- Closes the service opening in the back of a printed prosthetic palm, and stiffens the palm across that opening.
- Datum: wrist axis; z to the fingers, y to the back. The palm's rim is the plane y 11.7, from z 17.5 to 78.5.
- A 1.5 mm foam gasket lies on the rim and seals when squeezed to 1 mm.
- The outside must continue the palm's: about 38 mm wide at the wrist and 88 at the top; its back is at y 19.2 at the wrist, falling to y 15 from z 35 on.
- M2 threads in the palm at (x, z): (-18.9, 74.5), (1.7, 74.5), (22.5, 74.5), (-38.8, 60), (-31.5, 33), (39.5, 52), (36, 38).
- M2 threads in the edge of a metal plate, flush with the rim, at z 23, x -11, 1 and 13.
- Load: 147 N across the knuckles, at z 108.
- Splashes and sweat. One a hand, 100 hands a year; no tooling budget.

A curved shell at 100 a year, with no money for a mould, is sintered from PA12 and painted. Its outside is the palm's own surface, cut off at y 12.7, which leaves 2.3 mm over most of the back.

The cover has to work as part of the palm's structure, and foam can't pass that load. So each of the ten screws has a stop round it, 4 mm across and 1 mm high, that bears directly on palm or plate. The stops also set the gasket's squeeze, provided that the screws are tightened to no more than 0.08 N m. That gives 200 N, or 25 MPa on a stop's 8 mm²; the 650 N that an M2 stainless screw can pull would be 81 MPa, and PA12 yields at about 48.

Countersunk heads keep the back smooth, but they centre themselves, and a print's holes scatter too much for ten of them. The seven holes over the palm are therefore drilled to 2.4 mm and countersunk in the jig that also places the palm's threads. Four of their heads lie at y 14.6. The other three lie where the back rounds off, and at that height their outer edges would stand proud: by 0.4 mm at (-38.8, 60), 0.1 mm at (39.5, 52) and 0.65 mm at (36, 38), where the palm also narrows toward the wrist. These are therefore sunk to y 14.1, 14.4 and 13.8. All seven screws are M2 x 5, which puts at least 2.1 mm of each into the palm: under the deepest head, a 6 mm screw would strike the bottom of the palm's hole, which is 3.3 mm deep to the drill's cone. The top edge stops 0.2 mm short of the opening, so the cover drops in.

CAD program (build123d, mm):

```python
"""Rear cover."""

import functools
from build123d import *

PALM_ROWS = [
    (17.5, -19.2, 19.2, -19.2, 19.2, 18.5, 18.5, 0),
    (20, -21.5, 23, -17.4, 18.4, 14, 14.5, 0),
    (23, -26.5, 27.5, -15.6, 17.2, 10, 11, 0),
    (26, -31.5, 31.2, -14.2, 16.2, 6.5, 8.5, 0),
    (29, -35.4, 34.6, -13.3, 15.5, 4.5, 7, 0),
    (35, -37.2, 39, -13, 15, 4, 5.5, 0.4),
    (42, -39, 42, -13, 15, 4, 4.5, 0.9),
    (50, -41, 44, -13, 15, 4, 4.5, 1.4),
    (58, -42.4, 44.6, -13, 15, 4, 4.5, 1.6),
    (68, -43.2, 44.6, -13, 15, 4, 4.5, 1.4),
    (82, -42.6, 44.4, -13, 15, 4, 4.5, 0.6),
    (102, -42.4, 44.2, -13, 15, 4, 4.5, 0),
]
CROWN_X, CROWN_Z, CROWN_R, CROWN_EDGE_R = 3, 100.3, 92, 3.6
ROOM_ROWS = [
    (21, -17.5, 19.3, -13, 17, 8, 8.5, 0),
    (26, -26.5, 28.6, -12.4, 13.8, 5, 5.4, 0),
    (30, -32.5, 32.5, -11.2, 13.4, 2.5, 4.5, 0),
    (36, -34.6, 36, -10.8, 13, 2, 2.5, 0.5),
    (44, -36.8, 39, -10.8, 13, 2, 2, 1),
    (54, -39, 40.8, -10.8, 13, 2, 2, 1.5),
    (71, -40.2, 41, -10.8, 13, 2, 2, 1.3),
]
COVER_Y = 11.7
COVER_TOP = 78.5
GASKET_SQUEEZED = 1
COVER_SCREWS = [(-18.9, 74.5), (1.7, 74.5), (22.5, 74.5), (-38.8, 60), (-31.5, 33), (39.5, 52), (36, 38)]
COVER_STOP_D = 4
COVER_HOLE_D = 2.4
COVER_LOW_HEADS = {(-38.8, 60): 14.1, (39.5, 52): 14.4, (36, 38): 13.8}  # y of the heads that lie where the back rounds off
TIE_SCREWS = [-11, 1, 13]
TIE_SCREW_Y = 16.4
PLATE_T = 4
SUNK_HEAD = {2: (4.48, 1.24, 1.3), 2.5: (5.6, 1.55, 1.5)}
PALM_BOTTOM, PALM_FLOOR, PALM_BACK = PALM_ROWS[0][0], ROOM_ROWS[0][0], PALM_ROWS[-1][4]
UP = (Align.CENTER, Align.CENTER, Align.MIN)
ALONG_Y = Rot(-90, 0, 0)


def outline(corners):
    """A face through corners (u, v), or (u, v, r) where the corner is rounded."""
    points = [c[:2] for c in corners]
    if sum(a[0] * b[1] - b[0] * a[1] for a, b in zip(points, points[1:] + points[:1])) < 0:
        points.reverse()
    with BuildSketch() as sketch:
        Polygon(*points, align=None)
        for u, v, r in (c for c in corners if len(c) > 2):
            fillet(sketch.vertices().sort_by_distance((u, v, 0))[0], r)
    return sketch.sketch


def span(u0, u1, v0, v1, r=0):
    return outline([(u, v, r) if r else (u, v) for u, v in ((u0, v0), (u1, v0), (u1, v1), (u0, v1))])


def turned(corners):
    """The solid about z of a half section (r, z)."""
    with BuildPart() as part:
        revolve(Plane.XZ * outline(corners), Axis.Z)
    return part.part


def sunk_hole(d, hole, depth):
    head = SUNK_HEAD[d][0]
    return turned([(0, 5), (head / 2 + 0.05, 5), (head / 2 + 0.05, 0.05), (hole / 2, (hole - head) / 2), (hole / 2, -depth), (0, -depth)])


def palm_section(z, x0, x1, front, back, left_r, right_r, hollow):
    with BuildSketch(Plane.XY.offset(z)) as sketch:
        with BuildLine():
            a, b = x0 + left_r, x1 - right_r
            Spline((a, front), ((a + b) / 2, front + hollow), (b, front), tangents=((1, 0), (1, 0)))
            RadiusArc((b, front), (x1, front + right_r), -right_r)
            Line((x1, front + right_r), (x1, back - right_r))
            RadiusArc((x1, back - right_r), (b, back), -right_r)
            Line((b, back), (a, back))
            RadiusArc((a, back), (x0, back - left_r), -left_r)
            Line((x0, back - left_r), (x0, front + left_r))
            RadiusArc((x0, front + left_r), (a, front), -left_r)
        make_face()
    return sketch.sketch


def row_at(rows, z):
    """The row at height z, on curves through the given rows that never overshoot them."""
    rates = [[(v - u) / (b[0] - a[0]) for u, v in zip(a, b)] for a, b in zip(rows, rows[1:])]
    slopes = [rates[0], *([2 * p * q / (p + q) if p * q > 0 else 0 for p, q in zip(a, b)] for a, b in zip(rates, rates[1:])), rates[-1]]
    k = min(sum(row[0] <= z for row in rows), len(rates)) - 1
    h = rows[k + 1][0] - rows[k][0]
    t = (z - rows[k][0]) / h
    return [(1 + 2 * t) * (1 - t) ** 2 * a + t * (1 - t) ** 2 * h * p + t * t * (3 - 2 * t) * b + t * t * (t - 1) * h * q for a, b, p, q in zip(rows[k], rows[k + 1], slopes[k], slopes[k + 1])]


def lofted(rows, count):
    """A smooth body through the rows, with its sections closer together toward the wrist."""
    with BuildPart() as body:
        loft([palm_section(*row_at(rows, rows[0][0] + (rows[-1][0] - rows[0][0]) * (t + 5 * t * t) / 6)) for t in (k / count for k in range(count + 1))])
    return body.part


@functools.cache
def palm_skin():
    with BuildPart() as skin:
        add(lofted(PALM_ROWS, 24))
        with Locations(Pos(CROWN_X, 0, CROWN_Z - CROWN_R) * ALONG_Y * Rot(0, 0, 90)):
            Cylinder(CROWN_R, 60, mode=Mode.INTERSECT)
        fillet(skin.faces().filter_by(GeomType.CYLINDER).sort_by(Axis.Z)[-1].edges(), CROWN_EDGE_R)
    return skin.part


COVER_SEAT = COVER_Y + GASKET_SQUEEZED
TIE_Z = PALM_FLOOR + PLATE_T / 2
COVER_HEADS = [*((x, COVER_LOW_HEADS.get((x, z), PALM_BACK - 0.4), z) for x, z in COVER_SCREWS), *((x, TIE_SCREW_Y, TIE_Z) for x in TIE_SCREWS)]
COVER_STOPS = [(x, z) for x, _, z in COVER_HEADS]


@functools.cache
def make_rear_cover():
    with BuildPart() as cover:
        add(palm_skin())
        extrude(Plane.YZ * span(COVER_SEAT, 30, PALM_BOTTOM + 0.1, COVER_TOP - 0.2), 60, both=True, mode=Mode.INTERSECT)
        with Locations(*[Pos(x, COVER_Y, z) * ALONG_Y for x, z in COVER_STOPS]):  # stops: the screws clamp through these, not through the gasket
            Cylinder(COVER_STOP_D / 2, GASKET_SQUEEZED, align=UP)
        with Locations(*[Pos(head) * ALONG_Y for head in COVER_HEADS]):
            add(sunk_hole(2, COVER_HOLE_D, 6), mode=Mode.SUBTRACT)
    return cover.part


result = make_rear_cover()
```
